- Arm that carries the side of a cargo deck out over the wheels; four stand on each side. 1,600 a year.
- Inner end: against the outer face of the deck's main sill, a 30 mm square steel tube. This face is the datum.
- Outer end: against the deck's edge tube, also 30 mm square, whose inner face is 260 mm out.
- A 3 mm floor lies on sill, arm and edge at one level. It has a 9 mm hole 235 mm out, for fixing from above only.
- Worst load: half of a 250 kg payload, 1,225 N, at the outer end.
- Through one of the eight, a 5 mm cable runs from end to end.
- Outdoors, in spray from the tyres.

This arm is a short cantilever: 1,225 N x 0.26 m = 318 N m at the sill. A 30 mm square tube with a 2 mm wall carries it at about 170 MPa, within S235. It matches the tubes at both ends, so the top comes level for the floor and the welds run all round.

It is sawn square to 260 mm, drilled in a jig, then welded and painted with the deck frame. A tube also gives the cable its way through; a flat or an angle would leave it open to stones.

The only hole is in the top, 235 mm from the sill: 9 mm, with a small countersink, for an M6 rivet nut. Nobody can hold a nut inside a closed frame, and 2 mm of wall is too thin for a good M6 thread.

The model, in build123d:

```python
"""Outrigger. X points outward along the arm, Z up; the origin is in the middle of the tube, 130 mm out from the sill's face."""

import math
from build123d import *

TUBE, TUBE_R = 30, 3  # square tube of all frames
HALF = TUBE / 2
FRAME_WALL, RAIL_WALL = 2, 1.5
CLEAR = {3: 3.4, 4: 4.5, 6: 6.6, 8: 9, 10: 11, 12: 13.5}
RIVET_NUT = {6: (9, 14), 10: (13, 19)}  # body diameter and length
HULL_X = 780
HULL_Y = 330
WAIST_Z, TOP_Z = 465, 705  # middles of the two frames
FRAME_X, FRAME_Y, INNER_Y = HULL_X - HALF, HULL_Y - HALF, HULL_Y - TUBE
POST_L = TOP_Z - WAIST_Z - TUBE
POST_SCREWS = (-85, 0, 85)
MID_SCREWS, END_SCREW, CORNER_SCREW = (-195, -65, 65, 195), 235, 690
BUMPER_X = 850
BUMPER_BEVEL = 50
BUMPER_ROOT = 660
BUMPER_Y = HULL_Y + HALF
BUMPER_BAR_L, BUMPER_CORNER_L = 2 * (BUMPER_Y - BUMPER_BEVEL), BUMPER_BEVEL * math.sqrt(2)
BUMPER_ARM_L, BUMPER_STAY_L = BUMPER_X - BUMPER_BEVEL - BUMPER_ROOT, BUMPER_X - HALF - HULL_X
GLAND_ROOM = 23
DECK_X = 820
DECK_Y = 620
RAIL_Z = (775, 995)
RAIL_L, RAIL_TOP, RAIL_FOOT = 2 * (DECK_X - TUBE), RAIL_Z[1] + HALF, RAIL_Z[0] - HALF
RAIL_POST_L, RAIL_MID = RAIL_Z[1] - RAIL_Z[0] - TUBE, sum(RAIL_Z) / 2
BEARER_X = 280
OUTRIGGER_L = DECK_Y - TUBE - HULL_Y
DECK_BOLTS, FLOOR_SCREWS, EDGE_SCREW_Y, ACCESS_D = (-620, -120, 120, 620), (-720, -210, 210, 720), 565, 19
BRACE_LEAN = 30
BRACE_TOP = 1425
BRACE_L = (BRACE_TOP - RAIL_TOP) / math.cos(math.radians(BRACE_LEAN))
SHOE_H = 35
VENT_Z = 995
BOARD_POINTS = (-50, 15, 80)
GATE_POINTS = (-80, -20)
SHOE_Z = RAIL_FOOT + SHOE_H / 2
DUCT_HOLE = 20
DUCT_EXIT = (100, 16)
GATE_GAP = 3
SILL_Z = 505
GATE_Y = DECK_Y - TUBE - GATE_GAP
BAR_L = RAIL_FOOT - SILL_Z - HALF
PIN_Z = 935
PIN_D = 8
CORNER_Z = RAIL_MID - 1
PIVOT_SCREW_X = 73
DOWN = (Align.CENTER, Align.CENTER, Align.MAX)
FACES = {"+Y": (0, 1, 0), "-Y": (0, -1, 0), "+Z": (0, 0, 1), "-Z": (0, 0, -1)}


def rivet_holes(stations, face, size=6):
    return [{"x": x, "face": face, "d": RIVET_NUT[size][0], "sink": RIVET_NUT[size][0] + 1} for x in stations]


def plain_holes(stations, face, d):
    return [{"x": x, "face": face, "d": d} for x in stations]


def in_line(holes, **more):
    """Drilled after welding, through two frames that are clamped together."""
    return [{**hole, "in_line": True, **more} for hole in holes]


def pin_holes(x):
    return in_line([hole for face in ("-Y", "+Y") for hole in plain_holes([x], face, PIN_D + 0.5)], reamed=True)


PANEL_STATIONS = (-END_SCREW, *MID_SCREWS, END_SCREW)
DUCT_HOLES = [hole for face in ("+Y", "-Y") for hole in plain_holes([-BEARER_X], face, DUCT_HOLE)]
SQUARE_TUBES = {  # length along the middle, wall, mitres, holes
    "Waist rail": (2 * FRAME_X, FRAME_WALL, (45, -45), rivet_holes(PANEL_STATIONS, "-Y")),
    "Top rail": (2 * FRAME_X, FRAME_WALL, (45, -45), rivet_holes((-CORNER_SCREW, *PANEL_STATIONS, CORNER_SCREW), "-Y") + in_line(rivet_holes(DECK_BOLTS, "+Z", 10))),
    "End rail": (2 * FRAME_Y, FRAME_WALL, (45, -45), []),
    "Hull post": (POST_L, FRAME_WALL, (0, 0), rivet_holes([0], "+Y")),
    "Hull end post": (POST_L, FRAME_WALL, (0, 0), rivet_holes(POST_SCREWS, "-Y")),
    "Bumper bar": (BUMPER_BAR_L, FRAME_WALL, (22.5, -22.5), []),
    "Bumper corner": (BUMPER_CORNER_L, FRAME_WALL, (22.5, -22.5), plain_holes([0], "-Y", 5)),
    "Bumper arm": (BUMPER_ARM_L, FRAME_WALL, (0, -22.5), []),
    "Bumper stay": (BUMPER_STAY_L, FRAME_WALL, (0, 0), []),
    "Deck sill": (2 * HULL_X, FRAME_WALL, (0, 0), rivet_holes(FLOOR_SCREWS, "+Z") + plain_holes(DECK_BOLTS, "+Z", ACCESS_D + 3) + DUCT_HOLES + in_line(plain_holes(DECK_BOLTS, "-Z", CLEAR[10]))),
    "Deck edge": (2 * HULL_X, FRAME_WALL, (0, 0), []),
    "Stop edge": (2 * HULL_X, FRAME_WALL, (0, 0), DUCT_HOLES[:1] + plain_holes([-BEARER_X], "-Y", GLAND_ROOM)),  # the left one
    "Deck bearer": (2 * INNER_Y, FRAME_WALL, (0, 0), []),
    "Cable bearer": (2 * INNER_Y, FRAME_WALL, (0, 0), plain_holes(DUCT_EXIT[:1], "+Y", DUCT_EXIT[1])),
    "Outrigger": (OUTRIGGER_L, FRAME_WALL, (0, 0), rivet_holes([EDGE_SCREW_Y - HULL_Y - OUTRIGGER_L / 2], "+Z")),
    "Side rail": (RAIL_L, RAIL_WALL, (0, 0), rivet_holes((-PIVOT_SCREW_X, PIVOT_SCREW_X), "-Y")),
    "Rail post": (RAIL_POST_L, RAIL_WALL, (0, 0), []),
    "Rail end post": (RAIL_POST_L, RAIL_WALL, (0, 0), rivet_holes(BOARD_POINTS, "-Y")),
    "Corner post": (2 * (CORNER_Z - RAIL_FOOT), RAIL_WALL, (0, 0), rivet_holes([SHOE_Z - CORNER_Z], "-Y") + plain_holes([VENT_Z - CORNER_Z], "-Y", 5) + pin_holes(PIN_Z - CORNER_Z)),
    "Brace tube": (BRACE_L, RAIL_WALL, (BRACE_LEAN, BRACE_LEAN), []),
    "Gate rail": (2 * GATE_Y, RAIL_WALL, (0, 0), []),
    "Gate end post": (RAIL_POST_L, RAIL_WALL, (0, 0), rivet_holes(GATE_POINTS, "+Y") + pin_holes(PIN_Z - RAIL_MID)),
    "Gate bar": (BAR_L, RAIL_WALL, (0, 0), []),
    "Gate sill": (2 * HULL_Y, FRAME_WALL, (0, 0), []),
}


def hole_mouth(hole, size):
    """Where a hole enters a tube's face, and the way out."""
    out = Vector(FACES[hole["face"]])
    return Vector(hole["x"], 0, 0) + out * size / 2, out


def wall_holes(holes, size, depth):
    with BuildPart() as drills:
        for hole in holes:
            at, out = hole_mouth(hole, size)
            with Locations(Plane(at, z_dir=out)):
                Cylinder(hole["d"] / 2, depth, align=DOWN)
                if "sink" in hole:
                    Cone(hole["d"] / 2, hole["sink"] / 2, (hole["sink"] - hole["d"]) / 2, align=DOWN)
    return drills.part


name = "Outrigger"

length, wall, mitres, holes = SQUARE_TUBES[name]
drills = wall_holes(holes, TUBE, HALF) if holes else None
with BuildPart() as tube:
    with BuildSketch(Plane.YZ):
        RectangleRounded(TUBE, TUBE, TUBE_R)
        RectangleRounded(TUBE - 2 * wall, TUBE - 2 * wall, TUBE_R - wall, mode=Mode.SUBTRACT)
    extrude(amount=length / 2 + TUBE, both=True)
    for end, mitre in zip((-1, 1), mitres):
        split(bisect_by=Plane((end * length / 2, 0, 0), z_dir=(-end, end * math.tan(math.radians(mitre)), 0)))
    if holes:
        add(drills, mode=Mode.SUBTRACT)

result = tube.part
```
